- Two of these hold a sealed battery down on the floor of a countertop appliance, one near each end.
- Battery: 61 mm wide, 35 mm high, 0.97 kg.
- Between battery and strap lies a foam pad, 52 x 20 mm and 6 mm thick, to be squeezed to 4 mm.
- Floor: two M4 studs per strap, 42.3 mm each side of the battery's centre line, fastened with nuts from above.
- The appliance's cover comes within 50 mm of that centre line at floor level.
- Load: a knock of 10 g upwards, about 48 N for each strap.
- A technician removes them to change the battery.
- Needed: 4,000 a year.

Nuts from above and a box-shaped battery suggest a hat section: over the top, down both sides, and out to a foot at each stud. It is laser-cut from 1.52 mm stainless 304 and folded four times.

Inside, it is 62.5 mm wide, so the battery has 0.75 mm each side, and 39 mm high. That leaves 4 mm for the pad, whose 2 mm of squeeze takes up differences in battery height and stops rattling.

A 20 mm width matches the pad. Under 48 N, spread along the top, the bending stress is about 49 MPa, taking the top as simply supported.

The feet reach 48.8 mm from the centre line, just inside the cover. Their Ø5 mm holes give the M4 studs room for the scatter of four folds, and lie far enough from the legs for a nut and its socket.

The model, in CadQuery:

```python
"""Battery strap."""

import cadquery as cq

T = 1.52
CORNER_R = 3
M4_CLEAR = 5
TOE = 16
STUD_OUT = 9.5
BATTERY_W = 61
BATTERY_H = 35
STRAP_W = 20
PAD_T = 6
PAD_SQUEEZE = 2
STRAP_SPAN, STRAP_H = BATTERY_W + 1.5 + 2 * T, BATTERY_H + PAD_T - PAD_SQUEEZE + T


def hat_outline(span, height, t=T):
    """The closed section of the strap, with sharp bends."""
    half = [
        (span / 2 - t, height - t),
        (span / 2 - t, 0),
        (span / 2 + TOE, 0),
        (span / 2 + TOE, t),
        (span / 2, t),
        (span / 2, height),
    ]
    return half + [(-x, z) for x, z in reversed(half)]


def folded(outline, width, t=T):
    """A strip of bent sheet, with an inside radius of one thickness."""
    return (
        cq.Workplane("XZ")
        .polyline(outline)
        .close()
        .extrude(width / 2, both=True)
        # inside of the bends
        .edges("|Y").edges("not(<X or >X)").edges("not(<Z or >Z)")
        .fillet(t)
        # outside of the bends
        .edges("|Y").edges("not(<X or >X)").edges("<Z or >Z")
        .fillet(2 * t)
        # corners of the toes
        .edges("|Z").edges("<X or >X")
        .fillet(CORNER_R)
    )


stud_x = STRAP_SPAN / 2 + STUD_OUT
stud_holes = (
    cq.Workplane("XY")
    .pushPoints([(-stud_x, 0), (stud_x, 0)])
    .circle(M4_CLEAR / 2)
    .extrude(2 * T, both=True)
)

strap = folded(hat_outline(STRAP_SPAN, STRAP_H), STRAP_W).cut(stud_holes)

result = strap
```
